- Job: close the top of an oval air cylinder in a gripper and stop the piston at the end of its upward stroke.
- Datum: the housing face on which it lies. That face is a recess 69.8 mm wide, 60 long and 9 deep; a flat adapter plate spans the housing above it and must not touch the cover.
- Below the datum: an oval seat of 68.8 x 50.8 mm. Air enters through a window from 7 to 10 mm down.
- The piston stops with its flat top 9 mm down. A recess 29 mm wide is sunk in the middle of that top; from it a 13 mm screw head stands 4.5 mm above the top and can rise 0.6 mm further.
- Housing threads: four M5 on 58 x 48 mm.
- Pressure 8 bar, about 2.4 kN upward; 5 to 90 °C.
- 600 a year.

A flat plate with a gasket would leave the stop height to the gasket. A spigot with an O-ring in its side lets the plate sit metal to metal, so the stop is exact.

The cover is milled from 7075 and hard anodised; the piston strikes it every time the jaws close on nothing. The spigot is 68.7 x 50.7 mm and 7 long, ending where the air window starts. Its groove leaves 1.6 mm to the seat wall, which squeezes a 2 mm cord by 20%.

A 36 mm boss stands 2 mm below the spigot. It meets the piston on a ring 3.5 mm wide round the 29 mm recess and keeps a space round it, so air can spread over the piston and start the return stroke. A pocket 16 mm wide and 6 deep clears the screw head by 1.5 mm, or 0.9 after its extra rise.

The plate is 8.7 mm thick, 0.3 less than its recess, so the adapter rests on the housing. The M5 heads are sunk. Each screw carries about 590 N.

The part in FreeCAD (millimetres):

```python
"""Cover. z = 0 is the face that lies on the housing."""

import FreeCAD as App
import Part
from FreeCAD import Vector

LEAD = 0.5  # lead-in chamfer
DEPTH = 60
COVER_W = 69
COVER_SEAT = 9
COVER_SUNK = 0.3  # so the adapter bears on the housing alone
COVER_T = COVER_SEAT - COVER_SUNK
SPIGOT_H, SPIGOT_PLAY = 7, 0.05
STOP_D, STOP_H = 36, 2  # the boss that stops the piston
HEAD_ROOM_D, HEAD_ROOM_H = 16, 6  # for the piston screw
COVER_SCREW_X = 29
COVER_SCREW_Y = 24
COVER_HOLE_D, COVER_SINK_D, COVER_SINK = 5.5, 9, 5.5  # for ISO 4762 M5
COVER_GLAND = 1.6
COVER_GLAND_W = 2.7
BORE_L = 68
BORE_W = 50
BORE_LEAD = 0.4


def oval(inset=0, z=0):
    """The bore's outline, drawn in by inset."""
    x = (BORE_L - BORE_W) / 2
    r = BORE_W / 2 - inset
    edges = [
        Part.LineSegment(Vector(-x, -r, z), Vector(x, -r, z)).toShape(),
        Part.Arc(Vector(x, -r, z), Vector(x + r, 0, z), Vector(x, r, z)).toShape(),
        Part.LineSegment(Vector(x, r, z), Vector(-x, r, z)).toShape(),
        Part.Arc(Vector(-x, r, z), Vector(-x - r, 0, z), Vector(-x, -r, z)).toShape(),
    ]
    return Part.Face(Part.Wire(edges))


def oval_groove(body, z, width, inset):
    """A groove round an oval body, its middle at z."""
    up = Vector(0, 0, width)
    outer = oval(-1, z - width / 2).extrude(up)
    inner = oval(inset, z - width / 2).extrude(up)
    return body.cut(outer.cut(inner))


part = oval(SPIGOT_PLAY - BORE_LEAD, -SPIGOT_H).extrude(Vector(0, 0, SPIGOT_H))
bottom = [e for e in part.Edges if e.BoundBox.ZMax < -SPIGOT_H + 0.01]
part = part.makeChamfer(LEAD, bottom)
part = oval_groove(part, -SPIGOT_H / 2, COVER_GLAND_W, COVER_GLAND - BORE_LEAD)

plate = Part.makeBox(COVER_W, DEPTH, COVER_T, Vector(-COVER_W / 2, -DEPTH / 2, 0))
stop_face = Vector(0, 0, -SPIGOT_H - STOP_H)
stop = Part.makeCylinder(STOP_D / 2, STOP_H, stop_face)
part = part.multiFuse([plate, stop]).removeSplitter()

part = part.cut(Part.makeCylinder(HEAD_ROOM_D / 2, HEAD_ROOM_H, stop_face))
for x in (-COVER_SCREW_X, COVER_SCREW_X):
    for y in (-COVER_SCREW_Y, COVER_SCREW_Y):
        part = part.cut(Part.makeCylinder(COVER_HOLE_D / 2, COVER_T, Vector(x, y, 0)))
        part = part.cut(Part.makeCylinder(COVER_SINK_D / 2, COVER_SINK, Vector(x, y, COVER_T - COVER_SINK)))

result = part
Part.show(result)
```
